Behind the toy car's cockpit stands an upright plate with two jobs: it stops the cockpit walls from sliding back, and it carries the solar panel's post. Please design it; we need 20,000 a year.

Datum: the deck's top face and the car's centre line. The deck is 3 mm thick, with two mortises across the car, each 17.8 by 2.95 mm, centred 13 mm either side. The two walls butt against the front face 23 mm either side, up to 15 mm high. In a front crash they push back with 100 N together. The post is a 3 mm plate along the centre line. It is 25 mm long and comes down from above; its own slot straddles your plate between 33 and 42 mm height. The panel's top, 67.5 mm up, can be pushed sideways with 20 N. Keep within 35 mm either side and below 58 mm. Assembly is by hand, without glue, for dry use.

The panel's side push works the plate in its own plane, where 3 mm plywood is stiff. The walls' push in a crash acts square to the plate and bends it at its tenons. I laser-cut it from the same sheet as its neighbours.

Two 18 mm tenons enter the deck, 0.2 mm longer than their mortises. In a crash they shear at 100/(2 x 18 x 3) = 0.9 MPa. If the push acts at half the walls' height, 7.5 mm up, they bend at 750/54 = 14 MPa.

The 20 N side push makes a moment of 20 x 67.5 = 1,350 N mm at the deck. I spread the foot to 55 mm to give it a long base. Even so, each tenon must resist about 25 N of lift by friction, and this needs a test.

A slot runs from 42 mm up to the top edge at 51.2 mm and takes the post. The wood beside it is 17 mm wide at the slot's root, so the post cannot easily spread it. The top corners have an 11 mm radius.

The model, in CadQuery:

```python
"""Bulkhead, drawn lying flat: x runs across the car from its centre line, y up from the deck's top face, z through the sheet."""

import cadquery as cq

T = 3  # as gauged on each batch, 2.7 to 3.3: slots and tenon depths follow it, holes and tenon lengths don't
SLOT = T - 0.05  # across the sheet
EASE = 0.4  # lead-in on tenons and at the mouths of cross laps
SIDES = (-1, 1)
BULKHEAD_H = 51.2
BULKHEAD_FOOT, BULKHEAD_TOP, BULKHEAD_R = 27.6, 16.7, 11
BULKHEAD_TENON_X, BULKHEAD_TENON = 13, 18
POST_LAP_H = 42

bulkhead = (
    cq.Workplane("XY", origin=(0, 0, -T / 2))
    .polyline(
        [
            (BULKHEAD_FOOT, 0),
            (BULKHEAD_TOP, BULKHEAD_H),
            (-BULKHEAD_TOP, BULKHEAD_H),
            (-BULKHEAD_FOOT, 0),
        ]
    )
    .close()
    .extrude(T)
)
bulkhead = bulkhead.edges("|Z").edges("<Y").fillet(1)
bulkhead = bulkhead.edges("|Z").edges(">Y").fillet(BULKHEAD_R)

tenons = (
    cq.Workplane("XY")
    .pushPoints([(s * BULKHEAD_TENON_X, -T / 2) for s in SIDES])
    .box(BULKHEAD_TENON, T, T)
)
bulkhead = bulkhead.union(tenons).edges("|Z").edges("<Y").chamfer(EASE)

# cross lap with the post
post_lap = cq.Workplane("XY", origin=(0, POST_LAP_H, 0)).box(
    SLOT, BULKHEAD_H, 2 * T, centered=(True, False, True)
)
mouth = cq.selectors.BoxSelector((-SLOT, BULKHEAD_H - 1, -T), (SLOT, BULKHEAD_H + 1, T))
bulkhead = bulkhead.cut(post_lap).edges("|Z").edges(mouth).chamfer(EASE)

result = bulkhead
```
